Inside each of the two lid hinges of a centrifuge, a torsion spring sits loosely round a steel pin. We want a part between them that keeps the spring centred and stops steel from rubbing on steel. That makes 4,000 a year.

Measured along the pin from the inner face of the hinge bracket's leg, the coils run from 4 to 34 mm, and the lid's arm begins at 36 mm. The arm turns through 90° and must not be clamped. The pin is 7.94 mm in diameter; the coil's bore is 11.8 mm at its tightest, with the lid shut.

The spring then holds about 1 N m, taken at one end by a leg that bears 16 mm from the axis, so the coil there leans sideways with about 1,000 / 16 = 63 N. The lid may move every minute. Nobody will grease the hinge, and ethanol from wiping can reach it.

A plain tube is enough here, and acetal suits it: it slides on steel without grease and is not harmed by ethanol. It is sawn from tube of 11 mm outside diameter with a 1.4 mm wall, so the cut to length is the only shaping.

The 8.2 mm bore turns freely on the 7.94 mm pin. Outside, 11 mm leaves 0.8 mm in the coil at its tightest, so the spring can wind up without gripping, yet cannot move far off centre.

At 35 mm long it supports every coil and leaves 1 mm of the 36 mm between bracket and arm. The arm therefore stays free, but can move only 1 mm toward the spring. Even if the 63 N falls on just 5 mm at the coil's end, the bore bears on the pin there with 63 / (7.94 x 5) = 1.6 MPa, which is little for acetal.

The model, in build123d:

```python
"""Spring sleeve."""

from build123d import *

SLEEVE_L = 35
SLEEVE_BORE = 8.2
SLEEVE_D = 11


def turned(*outline):
    """A solid of revolution about Z from corners (r, z), or (r, z, fillet)."""
    with BuildPart() as body:
        with BuildSketch(Plane.XZ):
            rounded(*outline)
        revolve()
    return body.part


def rounded(*corners):
    """Adds to the open sketch a polygon from corners (x, y), or (x, y, fillet)."""
    face = Face(Wire.make_polygon([c[:2] for c in corners]))
    for x, y, r in (c for c in corners if len(c) > 2):
        face = face.fillet_2d(r, [face.vertices().sort_by_distance((x, y))[0]])
    add(face if face.normal_at().Z > 0 else -face)


bore = SLEEVE_BORE
outside = SLEEVE_D
height = SLEEVE_L

result = turned((bore / 2, 0), (outside / 2, 0), (outside / 2, height), (bore / 2, height))
```
